A small flying toy needs a lid for its electronics pod, through which the status lights on the board can be seen. 50,000 are needed a year. Sizes in mm: x from the centre line, y aft of the nose, z above the tail spine's axis.
- Tray seam, half width/z: 7.4/4.4 at y 20, 8.8/5.3 at y 40, 8.9/5.3 at y 50; rear at y 58.
- Tray: 1.4 screws rise at x ±2.5, y 17.6 from a face at z 2, up to z 6.2; holes for 1.4 pins at x ±6.7, y 55.6, z 5 down to 2.6.
- Soft nose: joint from y 12.3, z 9.35, sloping aft 15° downward; its 10 wide tongue, top z 4.4, with 3.4 holes round the two screws, must be held down.
- Board: top z 9.15, half width 5.75 at y 33, 6 at y 50, 5.2 from y 53.6 to its end at y 56.45; its front needs holding down.
- Antenna: 0.6 wire, upright at y 48.3 during fitting.
- Switch lever: 1.4 x 0.9 at y 53.2, top z 13.2, travel 2 along x.
- Charging socket: 7.5 wide, top z 8.35, at the rear.

Seeing the lights settles the material: clear polycarbonate, moulded in a polished tool, needs no separate window and is tough enough for crashes. The wall is 1.05 mm, thin for mass but still fillable over a length of 46 mm.

Two 3.3 mm posts reach down to the tray and take the screws in pilot holes that narrow from 1.25 mm at the mouth to 1.1 mm at the end. At the rear, two 1.4 mm pegs press into the tray, so no screws are needed there. Ribs beside the posts press on the nose's tongue. Guides pass the board's edges with 0.25 mm to spare and lean outward below to find it; the front pair of ledges holds the board down.

The antenna has to enter blind, so a funnel narrows from about 2.2 mm to a 1 mm hole through a small cone on the roof. The switch's slot is 5.4 x 1.9 mm, which clears the lever by 1 mm at each end of its travel. A notch 8 mm wide clears the charging socket. All of this draws along one direction, without slides.

The model, in CadQuery:

```python
"""Canopy."""

from math import cos, hypot, radians, sin, tan
import cadquery as cq

DRAFT = 1  # degrees; posts, ribs and pilot holes take 0.6 of it on each side
PILOT_D = 1.1
POD_ROWS = [  # station, roof half width, roof height, seam half width, seam height
    (10, 4.7, 8.9, 6.2, 3.6),
    (20, 5.6, 10.8, 7.4, 4.4),
    (30, 6.2, 11.9, 8.3, 5.0),
    (40, 6.5, 12.3, 8.8, 5.3),
    (50, 6.6, 12.2, 8.9, 5.3),
    (60, 6.5, 11.8, 8.7, 5.1),
]
POD_FLOOR, POD_REAR, POD_REAR_SEAM = -2, 58, 5.15
POD_LAND, POD_EDGE_R = 0.5, 0.5  # upright band above the seam; edges of the roof
CANOPY_WALL = 1.05  # the least that fills in polycarbonate
TRAY_WALL = 0.75
CANOPY_REAR_LEAN = 2
REAR_WALL_RATIO = 1.05  # the rear wall is a little thicker
JOINT_Y, JOINT_Z, JOINT_LEAN = 12.3, 9.35, 15  # slanted joint with the soft tip, from the roof down
POST_X, POST_Y, POST_D, POST_FOOT = 2.5, 17.6, 3.3, 2
POST_CORED_TO = 9
PEG_X, PEG_Y, PEG_D, PEG_L, PEG_POST_D = 6.7, 55.6, 1.4, 2.2, 2.4
PEG_ROOT = 0.2
RIB_T, GUIDE_T, GUIDE_LEAD = 1.2, 1.1, 0.7  # the guides open downward, to find the board's edge
BOARD_RIBS = [(33, 6, 4.9), (50.4, 6.25, 6.2)]  # station, inner edge beside the board, inner edge of the ledge over it
TONGUE_TOP = 4.4
CELL_T = 6
HEADER_H = 1.4
PAD_T = 1.5
PAD_SQUEEZE = 0.4
CELL_Z = POD_FLOOR + TRAY_WALL + PAD_T - PAD_SQUEEZE
BOARD_Z, BOARD_T = CELL_Z + CELL_T + PAD_T - PAD_SQUEEZE + HEADER_H, 0.8
BOARD_TOP = BOARD_Z + BOARD_T
ANTENNA_Y = 48.3
CONE_D, CONE_TOP, CONE_HOLE = 3.2, 13.5, 1
FUNNEL_D, FUNNEL_Z, FUNNEL_H = 2.6, 11, 0.8  # leads the antenna into its hole
SWITCH_Y = 53.2
SWITCH_TRAVEL = 2
LEVER_L = 1.4
LEVER_W = 0.9
USB_W = 7.5


def across(half, station, round_ends):
    """A section square to the spine, from its half on +x."""
    points = [*half, *[(-x, z) for x, z in reversed(half)], half[0]]
    section = cq.Sketch().polygon(points).vertices(">Y").fillet(round_ends)
    return section.moved(cq.Location(cq.Vector(0, 0, -station)))


def tapered(x, y, width, length, root, end):
    """A rib or block that narrows by the draft from the height of its root to that of its end."""
    less = 2 * abs(end - root) * tan(radians(DRAFT * 0.6))
    return (
        cq.Workplane("XY", origin=(x, y, root))
        .rect(width, length)
        .workplane(offset=end - root)
        .rect(width - less, length - less)
        .loft()
    )


def cone(x, y, z, r1, r2, height, up=1):
    """A cone that stands on z, or hangs from it, with radius r1 there."""
    return cq.Workplane(obj=cq.Solid.makeCone(r1, r2, height, cq.Vector(x, y, z), cq.Vector(0, 0, up)))


def post(x, y, d, end, root):
    """A round post, or the pin of a hole, of diameter d at its end, which widens by the draft toward its root."""
    height = abs(root - end)
    return cone(x, y, end, d / 2, d / 2 + height * tan(radians(DRAFT * 0.6)), height, 1 if root > end else -1)


def beyond(plane):
    """The space on the side of a plane that its normal points to."""
    return cq.Workplane(plane).rect(200, 200).extrude(100)


JOINT = cq.Plane(
    origin=(0, JOINT_Y, JOINT_Z),
    xDir=(1, 0, 0),
    normal=(0, cos(radians(JOINT_LEAN)), sin(radians(JOINT_LEAN))),
)


def pod_body(wall=0):
    """The pod above its seam. With a wall: the room inside, open to the front and past the seam."""
    sections = []
    for station, roof_w, roof_z, seam_w, seam_z in POD_ROWS:
        knee = seam_z + POD_LAND
        lean = (seam_w - roof_w) / (roof_z - knee)
        inset = wall * hypot(1, lean)
        half = [
            (seam_w - wall, seam_z - (4 if wall else 0)),
            (seam_w - wall, knee - (inset - wall) / lean),
            (roof_w - inset + lean * wall, roof_z - wall),
        ]
        sections.append(across(half, station, POD_EDGE_R))
    lean = radians(CANOPY_REAR_LEAN)
    rear = cq.Plane(
        origin=(0, POD_REAR - wall * REAR_WALL_RATIO, POD_REAR_SEAM),
        xDir=(1, 0, 0),
        normal=(0, -cos(lean), -sin(lean)),
    )
    body = cq.Workplane("XZ").placeSketch(*sections).loft().intersect(beyond(rear))
    if not wall:
        body = body.intersect(beyond(JOINT))
    return body


USB_NOTCH_W, USB_NOTCH_TOP = USB_W + 0.5, BOARD_Z + 0.25


def board_guide(side, station, edge, foot):
    """A rib down the canopy's wall that passes the board's edge and leans away under it."""
    return (
        cq.Workplane("XY", origin=(side * (edge + 2), station, BOARD_TOP))
        .rect(4, GUIDE_T)
        .workplane(offset=foot - BOARD_TOP)
        .center(side * GUIDE_LEAD, 0)
        .rect(4, GUIDE_T - 0.1)
        .loft()
    )


def make_canopy():
    roof = max(row[2] for row in POD_ROWS)
    seam = POD_REAR_SEAM + 0.25

    fittings = cq.Workplane("XY")
    for x in (-1, 1):
        fittings = (
            fittings.union(post(x * POST_X, POST_Y, POST_D, POST_FOOT, roof))
            .union(tapered(x * POST_X, POST_Y - 3.5, RIB_T, 7, roof, TONGUE_TOP))  # these ribs press on the tip's tongue
            .union(tapered(x * (POST_X + 3), POST_Y, 6, RIB_T, roof, TONGUE_TOP))
        )
        for station, guide, ledge in BOARD_RIBS:
            fittings = fittings.union(board_guide(x, station, guide, seam + 0.2)).union(
                tapered(x * (ledge + 2), station, 4, RIB_T, roof, BOARD_TOP)
            )
        fittings = fittings.union(post(x * PEG_X, PEG_Y, PEG_POST_D, seam, roof)).union(
            tapered(x * (PEG_X + 1.4), PEG_Y + 1.4, 4, 4, roof, seam)  # ties the post into the corner
        )
    fittings = fittings.intersect(pod_body(CANOPY_WALL / 2)).intersect(beyond(JOINT))

    canopy = pod_body().cut(pod_body(CANOPY_WALL)).union(fittings)

    for x in (-PEG_X, PEG_X):
        peg = (
            cq.Workplane("XY", origin=(x, PEG_Y, POD_REAR_SEAM - PEG_L))
            .circle(PEG_D / 2)
            .extrude(seam - POD_REAR_SEAM + PEG_L)
            .faces("<Z")
            .chamfer(0.25)
            .union(cone(x, PEG_Y, seam - PEG_ROOT, PEG_D / 2, PEG_D / 2 + PEG_ROOT, PEG_ROOT))
        )
        canopy = canopy.union(peg)

    cone_foot = roof - CANOPY_WALL / 2
    canopy = canopy.union(cone(0, ANTENNA_Y, cone_foot, CONE_D / 2, CONE_HOLE / 2 + 0.4, CONE_TOP - cone_foot))
    antenna_hole = (
        cq.Workplane("XY", origin=(0, ANTENNA_Y, BOARD_TOP)).circle(CONE_HOLE / 2).extrude(CONE_TOP - BOARD_TOP)
    )
    canopy = canopy.cut(antenna_hole).cut(cone(0, ANTENNA_Y, FUNNEL_Z, FUNNEL_D / 2, CONE_HOLE / 2, FUNNEL_H))

    switch_slot = (
        cq.Workplane("XY", origin=(0, SWITCH_Y, BOARD_TOP + 1))
        .rect(LEVER_L + SWITCH_TRAVEL + 2, LEVER_W + 1)
        .extrude(4)
        .edges("|Z")
        .fillet(0.4)
    )
    usb_notch = cq.Workplane("XY", origin=(0, POD_REAR, USB_NOTCH_TOP - 6)).box(
        USB_NOTCH_W, 3 * CANOPY_WALL, 6, centered=(True, True, False)
    )
    canopy = canopy.cut(switch_slot).cut(usb_notch)

    for x in (-POST_X, POST_X):
        canopy = canopy.cut(post(x, POST_Y, PILOT_D, POST_CORED_TO, POST_FOOT))
    return canopy


result = make_canopy()
```
